Each of the three corners of a home robot's base needs a blunt nose that takes knocks from the 2.2 kg robot at 0.2 m/s and carries a range sensor; 3,000 are needed a year. From the floor under the robot's axis, with x outward, it fills an arch 92.6 mm wide, from z = 33 to 66.3, in a 2 mm end wall that comes down over it last; the wall's outer face is at x = 122.5 at z = 33 and leans inward by 11°, and below it the tray's rim has its inner face at x = 120.5 at z = 33, leaning inward by 4° on its way down, with 1.5 mm walls behind it at y = ±35, cut down to z = 26.8 as far in as x = 118.3. From there inward they stand up to z = 35.5, to back the nose in a knock. The sensor's ears bear at x = 117.2, z = 44, with holes 37 apart; its 29.5 x 9 body reaches x = 129.2, and a 32.8 x 13.8 x 1 pane lies flush in front of it.

A knock of 0.5 × 2.2 × 0.2² = 0.044 J is mild, so a 2 mm ABS moulding will do. The face bulges to x = 131.5, with radii of 150 mm in plan and 27 mm in height, so it meets furniture without a corner.

No screw needs to show. Two 7 mm wide tongues reach down behind the tray's rim to z = 24, and slots in them straddle the two walls. A 1.6 mm flange stands 1.1 to 1.2 mm beyond the arch, 0.1 mm behind the end wall, so the closed shell traps the cap.

The sensor screws to two bosses inside. Its body enters an opening of 30.2 x 10 mm. Round that, a rebate 1.03 mm deep leaves a ledge 1.4 to 2 mm wide, and 1.1 mm at the corners, which backs the pane when something hits it.

The model, in build123d:

```python
"""Lobe cap."""

import math
from functools import cache
from build123d import *

WALL = 2.0  # large shells
BOTH = (1, -1)
SEAM_Z = 33
LOBE_END = 122.5
LOBE_LEAN = 11
TRAY_LEAN = 4
LOBE_CAP_OUTLINE = ((46, SEAM_Z, 2.5), (45, 66, 23))  # across, height, corner; mirrored
LOBE_CAP_NOSE, LOBE_CAP_SWEEP, LOBE_CAP_ROUND, LOBE_CAP_EDGE = 131.5, 150, 27, 2.6  # its face: reach, radius in plan, in height, and at the edge, where 0.3 is taken off it
CAP_EYE, CAP_PANE = (33, 14, 5), 1  # dark pane before the range sensor: width, height, corner; thickness
CAP_OPENING = (30.2, 10, 2)  # behind the pane
CAP_EYE_Z = 44
LOBE_CAP_BACK = 3.7  # its flange lies so far behind the end face
PILOT = {2.2: 1.75, 2.6: 2.05}  # at the mouth
WHEEL_WALL = 35
CAP_TONGUE_X, CAP_TONGUE_Z, CAP_TONGUE_SEAT = 118.4, 24, 27
RANGE_EARS = 18.5
CAP_SENSOR_X = 117.2
X = Vector(1, 0, 0)
FRONT = Plane.XZ  # a sketch in x and z, drawn out toward -y


def tan(degrees):
    return math.tan(math.radians(degrees))


def mirrored(half):
    """A whole outline from its +x half, counter-clockwise."""
    return (*half, *((-x, *rest) for x, *rest in reversed(half) if x))


def rounded(corners, plane=Plane.XY, inset=0.0):
    """The face inside corners (u, v, radius), moved in by inset."""
    spots = [Vector(u, v) for u, v, _ in corners]
    hand = math.copysign(1, sum(a.cross(b).Z for a, b in zip(spots, spots[1:] + spots[:1])))
    ends, edges = [], []
    for k, (_, _, r) in enumerate(corners):
        back, on = (spots[k - 1] - spots[k]).normalized(), (spots[(k + 1) % len(spots)] - spots[k]).normalized()
        half, middle = math.radians(back.get_angle(on)) / 2, (back + on).normalized()
        convex = math.copysign(1, on.cross(back).Z) * hand
        tip = spots[k] + middle * (convex * inset / math.sin(half))
        r = max(r - convex * inset, 0.3) if r else 0
        ends.append((tip + back * (r / math.tan(half)), tip + middle * (r / math.sin(half) - r), tip + on * (r / math.tan(half))))
    for (a, m, b), (following, _, _) in zip(ends, ends[1:] + ends[:1]):
        if (a - b).length > 1e-6:
            edges.append(Edge.make_three_point_arc(*map(plane.from_local_coords, (a, m, b))))
        edges.append(Edge.make_line(plane.from_local_coords(b), plane.from_local_coords(following)))
    face = Face(Wire(edges))
    return face if face.normal_at().dot(plane.z_dir) > 0 else -face


def oblong(width, height, corner=0, u=0, v=0):
    return tuple((u + a * width / 2, v + b * height / 2, corner) for a, b in ((1, -1), (1, 1), (-1, 1), (-1, -1)))


def prism(corners, plane, start, end, inset=0.0, draft=0.0):
    """An outline drawn out from start to end along the plane's normal; draft narrows it toward end."""
    faces = [rounded(corners, plane.offset(h), inset + abs(h - start) * tan(draft)) for h in (start, end)]
    if draft:
        return Solid.make_loft([face.outer_wire() for face in faces], ruled=True)
    return Solid.extrude(faces[0], plane.z_dir * (end - start))


def rod(at, way, d, length, draft=0.0):
    """A round pin from a point; draft widens it on its way."""
    plane = Plane(at, z_dir=way)
    return Solid.make_cone(d / 2, d / 2 + length * tan(draft), length, plane) if draft else Solid.make_cylinder(d / 2, length, plane)


def lobe_end(lean, out=0.0):
    """The leaning end face of the lobe that lies along +x."""
    return Plane((LOBE_END + out, 0, SEAM_Z), x_dir=(0, 1, 0), z_dir=(1, 0, tan(lean)))


@cache
def lobe_cap_body(inset=0.0):
    centre = LOBE_CAP_NOSE - LOBE_CAP_SWEEP
    with BuildPart() as face:
        with BuildSketch(Plane.XZ):
            with BuildLine():
                x, r = LOBE_CAP_NOSE - LOBE_CAP_ROUND, LOBE_CAP_ROUND - inset
                ThreePointArc((x, CAP_EYE_Z - r), (x + r, CAP_EYE_Z), (x, CAP_EYE_Z + r))
                Polyline((x, CAP_EYE_Z + r), (x - 20, CAP_EYE_Z + r), (x - 20, CAP_EYE_Z - r), (x, CAP_EYE_Z - r))
            make_face()
        revolve(axis=Axis((centre, 0, 0), (0, 0, 1)), revolution_arc=60)
    with BuildPart() as body:
        extrude(rounded(mirrored(LOBE_CAP_OUTLINE), Plane.YZ.offset(LOBE_END - 20), inset - 20 * tan(0.6)), amount=32, taper=0.6)
        add(face.part.rotate(Axis((centre, 0, 0), (0, 0, 1)), -30), mode=Mode.INTERSECT)
        if not inset:
            fillet(body.faces().sort_by(Axis.X)[-1].edges(), LOBE_CAP_EDGE - 0.3)
    return body.part


def boss(at, way, d, length):
    return rod(at, way, 2 * d, length, 0.9)


def pilot(at, way, d, depth):
    return rod(at, way, PILOT[d], depth, -0.7)


def cap_tongue(side, play=0.0, low=CAP_TONGUE_Z):
    """It reaches down behind the tray's rim, astride one of the two walls there."""
    front, back, top = LOBE_END - WALL - 0.15 + play, CAP_TONGUE_X - play, SEAM_Z + (0.5 if play else WALL)
    lean = (SEAM_Z - low) * tan(TRAY_LEAN)
    return prism(((back + 0.1, low, 0), (front - lean, low, 0), (front, SEAM_Z, 0), (front, top, 0), (back, top, 0)), FRONT, -side * WHEEL_WALL - 3.5, 3.5 - side * WHEEL_WALL)


def cap_eye(proud, depth, inset=0.0):
    """A skin along the cap's face, within the pane's outline."""
    sweep = Axis((LOBE_CAP_NOSE - LOBE_CAP_SWEEP, 0, 0), (0, 0, 1))
    with BuildPart() as skin:
        with BuildSketch(Plane.XZ):
            with Locations(Pos(LOBE_CAP_NOSE - LOBE_CAP_ROUND, CAP_EYE_Z) * Rot(Z=180)):
                Circle(LOBE_CAP_ROUND + proud)
                Circle(LOBE_CAP_ROUND - depth, mode=Mode.SUBTRACT)
            with Locations((LOBE_CAP_NOSE, CAP_EYE_Z)):
                Rectangle(10, CAP_EYE[1] + 4, mode=Mode.INTERSECT)
        revolve(axis=sweep, revolution_arc=20)
    with BuildPart() as eye:
        add(skin.part.rotate(sweep, -10))
        add(prism(oblong(*CAP_EYE, 0, CAP_EYE_Z), Plane.YZ, CAP_SENSOR_X, LOBE_CAP_NOSE + 2, inset), mode=Mode.INTERSECT)
    return eye.part


with BuildPart() as room:
    add(lobe_cap_body(WALL))
    add([boss((CAP_SENSOR_X, s * RANGE_EARS, CAP_EYE_Z), X, 2.6, 13) for s in BOTH], mode=Mode.SUBTRACT)
with BuildPart() as flange:
    add(prism(mirrored(LOBE_CAP_OUTLINE), Plane.YZ, LOBE_END - 15, LOBE_END, -1.7, 1.5))
    split(bisect_by=lobe_end(LOBE_LEAN, -WALL - 0.1), keep=Keep.BOTTOM)
    split(bisect_by=Plane.XY.offset(SEAM_Z + 4))
with BuildPart() as cap:
    add(lobe_cap_body())
    add(flange.part)
    add(room.part, mode=Mode.SUBTRACT)
    split(bisect_by=lobe_end(LOBE_LEAN, -LOBE_CAP_BACK))
    add([cap_tongue(s) for s in BOTH])
    add([prism(oblong(5, 1.9, 0, CAP_TONGUE_X + 1, s * WHEEL_WALL), Plane.XY, CAP_TONGUE_SEAT, CAP_TONGUE_Z, 0, -6) for s in BOTH], mode=Mode.SUBTRACT)
    add(prism(oblong(*CAP_OPENING, 0, CAP_EYE_Z), Plane.YZ, CAP_SENSOR_X - 1, LOBE_CAP_NOSE + 1), mode=Mode.SUBTRACT)
    add(cap_eye(1, CAP_PANE + 0.03), mode=Mode.SUBTRACT)
    add([pilot((CAP_SENSOR_X, s * RANGE_EARS, CAP_EYE_Z), X, 2.6, 7.8) for s in BOTH], mode=Mode.SUBTRACT)

result = cap.part
```
